Anyone near the mower must be able to stop it with a slap of the flat hand. This is the button they hit. It sits outdoors in a drained well.

Datum: middle of the well's floor; z up (mm).

- Well: 81.2 × 53.2 at the mouth, 80.7 × 52.7 at the floor, corner radius 9; its rim is at z 13.
- Switch plunger in the middle: shoulder at z 10, above it a 4 mm thread-forming stud, 8 long. The switch bottoms after 4; the button must stop after 3.
- Two guide pins, Ø4 × 30, at x ±26. They are fixed in the button and slide in sleeves Ø7.8 that end at z 9. The sleeves' bores run down through the floor to z -15, Ø4.7 at the mouth and Ø4.2 at the foot.
- Round the sleeves stand springs, 8.0 inside and 18.5 long as fitted, pushing up with 3 N each.
- Assume a blow of 150 N anywhere on top.
- Strong colour that lasts in the sun, without paint.
- 30,000 a year.

Colour in full sun without paint means ASA, injection moulded.

The button is a cap of 80 × 52 mm, nearly filling the well, so a hand can't miss it. Its top stands 8 mm over the rim, with sloping edges.

The skirt ends 3 mm above the floor. It lands there before the switch bottoms, so a 150 N blow goes into the well's floor and leaves the switch alone.

Inside, a 9 mm boss reaches down to the plunger's shoulder and takes its stud. Two 7.8 mm bosses hold the pins by a press fit of 0.05 mm and centre the springs, which push against the 2.5 mm top. These bosses end 3.4 mm above the sleeves, leaving 0.4 mm at full travel. At rest the pins reach 20.5 mm into their sleeves. That length, not the 52 mm between them, limits tilting under a blow near one end; that it never jams is to be tested.

CAD program (FreeCAD, mm):

```python
"""Stop button. z = 0 is its top. The switch's plunger is screwed into its boss; two pins guide it, and its skirt lands on the well's floor before the switch bottoms."""

import math
import FreeCAD as App
import Part
from FreeCAD import Vector


def oblong(width, depth, radius=0, at=(0, 0)):
    return [(at[0] + i * width / 2, at[1] + j * depth / 2, radius) for i, j in ((1, -1), (1, 1), (-1, 1), (-1, -1))]


def pairs(*spots):
    """Each spot on the left, and its twin on the right."""
    return [(side * x, *rest) for x, *rest in spots for side in (1, -1)]


WALL = 2.5
DRAFT = 1.0
RIB_DRAFT = 0.6
PILOT = {2.9: 2.3, 3.5: 2.8, 4.2: 3.3}  # cored holes for thread-forming screws
BOSS = {2.9: 6.4, 3.5: 7.6, 4.2: 9.0}
STOP_TRAVEL = 3
STOP = (80, 52)
STOP_FLOOR = 240
STOP_TOP = 261
STOP_SPRINGS = pairs((26, 0))
STOP_BOSS = 11
STOP_PIN, STOP_SLEEVE = (4, 30), 9  # a guide pin in each spring, and the height of its sleeve over the well's floor


def bends_of(corners, inset=0.0, z=0.0):
    """Centre, start, middle and end of each corner arc of an oblong at height z, moved in by inset."""
    bends = []
    for k, (x, y, radius) in enumerate(corners):
        i, j = ((1, -1), (1, 1), (-1, 1), (-1, -1))[k]
        centre = Vector(x - i * radius, y - j * radius, z)
        angles = [math.radians(90 * k + a) for a in (-90, -45, 0)]
        bends.append((centre, *[centre + Vector(math.cos(a), math.sin(a), 0) * (radius - inset) for a in angles]))
    return bends


def cap(bends):
    """The flat face within an outline."""
    edges = []
    for (_, start, middle, end), following in zip(bends, bends[1:] + bends[:1]):
        edges.append(Part.Arc(start, middle, end).toShape())
        edges.append(Part.makeLine(end, following[1]))
    return Part.Face(Part.Wire(edges))


def stack(*levels):
    """A solid with flat sides and conical corners through levels of (corners, z, inset)."""
    rims = [bends_of(corners, inset, z) for corners, z, inset in levels]
    faces = [cap(rims[-1]), cap(rims[0])]
    for low, high in zip(rims, rims[1:]):
        for k in range(4):
            n = (k + 1) % 4
            faces.append(Part.makeLine(low[k][1], high[k][1]).revolve(low[k][0], Vector(0, 0, 1), 90))
            faces.append(Part.Face(Part.makePolygon([low[k][3], low[n][1], high[n][1], high[k][3], low[k][3]])))
    sewn = Part.makeCompound(faces)
    sewn.sewShape()
    shell = sewn.Shells[0]
    if shell.Volume < 0:  # its faces must look outwards
        shell.reverse()
    return Part.makeSolid(shell)


def lean(height, draft=DRAFT):
    return abs(height) * math.tan(math.radians(draft))


def boss(at, d, z0, z1, draft=DRAFT):
    """A round boss or pocket that narrows from z0 to z1."""
    return Part.makeCone(d / 2, d / 2 - lean(z1 - z0, draft), abs(z1 - z0), Vector(at[0], at[1], z0), Vector(0, 0, z1 - z0))


def rod(at, d, z0, z1):
    """A plain cylinder: a pin, or the hole that a pin leaves."""
    return Part.makeCylinder(d / 2, abs(z1 - z0), Vector(at[0], at[1], min(z0, z1)))


def pilot(at, screw, mouth, floor):
    """A deep cored hole for a thread-forming screw; it tapers away from its mouth."""
    return boss(at, PILOT[screw] + 0.15, mouth, floor, RIB_DRAFT)


skirt = STOP_FLOOR + STOP_TRAVEL - STOP_TOP
button = stack((oblong(*STOP, 8.4), skirt, 0), (oblong(*STOP, 8.4), -8, 0.2), (oblong(*STOP, 8.4), 0, 4))
button = button.makeFillet(2, [e for e in button.Edges if e.CenterOfMass.z > -0.01])
button = button.cut(stack((oblong(*STOP, 8.4), skirt - 1, 2.2), (oblong(*STOP, 8.4), -8.5, 2.4), (oblong(*STOP, 8.4), -WALL, 5.3)))
button = button.fuse([boss((0, 0), BOSS[4.2], -1, -STOP_BOSS), *[boss(s, 7.8, -1, skirt + STOP_SLEEVE + 0.4) for s in STOP_SPRINGS]]).removeSplitter()
button = button.cut([pilot((0, 0), 4.2, -STOP_BOSS - 1, -WALL + 0.5), *[rod(s, STOP_PIN[0] - 0.05, skirt, -WALL) for s in STOP_SPRINGS]])

result = button
Part.show(result)
```
